A ladder foot needs a sole that grips in two positions: leaning 15° from upright under a climber, and upright when the closed pole stands in a corner.

Datum: the centre of the brass cap's end face. The cap is 81 mm across with a 3.7 mm outside corner radius, so the face is flat to about 37 mm radius. Two countersunk wood screws, 3.5 × 30 with 7 mm heads, hold the sole at 16 mm each side of the centre. The wood starts 1.2 mm behind the face and has pilot holes 25 mm deep.

Load is up to 1,000 N when leaning, to the front or the back. The floor is polished wood or stone, dry, and must not be scratched by brass or screw heads. Required friction is 0.22. 200 a year; a plain mould is affordable.

Natural rubber gives about 0.7 on a dry floor, three times what is asked. A flat pad would stand on its edge when leaning, so this one has a 15° bevel that then lies on the floor. Being a cone, it touches along a line 13.5 mm long, which a squash of 1 mm widens to a patch about 30 mm across. The bevel goes all round, so either lean works.

The pad covers the cap's flat, 37 mm in radius. It is 7 mm thick in the middle and 3.5 mm at the rim, which leaves a flat of 24 mm radius for standing upright. Leaning, the brass corner is 3.3 mm off the floor before the rubber squashes.

The screw heads sit 2.5 mm below the surface, clear of the floor. From there a screw passes 4.5 mm of rubber and 1.2 mm of brass and goes 24.3 mm into the wood, within its pilot. A one-sided mould presses bevel and sunk holes together, with a flat back for the glue.

CAD program (CadQuery, mm):

```python
"""Round sole."""

from math import radians, tan
import cadquery as cq

LEAN = 15  # of the ladder in use, from upright
SOLE_RIM = 3.5
SOLE_T = 7  # in the middle; the bevel from there to the rim meets the floor along a line in use
ROUND_SOLE_R = 37
ROUND_SCREWS = [(16, 0), (-16, 0)]
SOLE_SINK = 2.5  # of the screws' heads
SCREW_HEAD_D = 7
SCREW_HOLE_D = 3.6
radius = ROUND_SOLE_R
bevel = LEAN
screws = ROUND_SCREWS

crown = radius - (SOLE_T - SOLE_RIM) / tan(radians(bevel))
pad = (
    cq.Workplane("XZ")
    .polyline([(0, 0), (radius, 0), (radius, SOLE_RIM), (crown, SOLE_T), (0, SOLE_T)])
    .close()
    .revolve(360, (0, 0), (0, 1))
)
pad = (
    pad.copyWorkplane(cq.Workplane("XY", origin=(0, 0, SOLE_T)))
    .pushPoints(screws)
    .circle(SCREW_HEAD_D / 2)
    .cutBlind(-SOLE_SINK)
)
pad = (
    pad.copyWorkplane(cq.Workplane("XY", origin=(0, 0, SOLE_T - SOLE_SINK)))
    .pushPoints(screws)
    .cskHole(SCREW_HOLE_D, SCREW_HEAD_D, 90)
)

result = pad
```
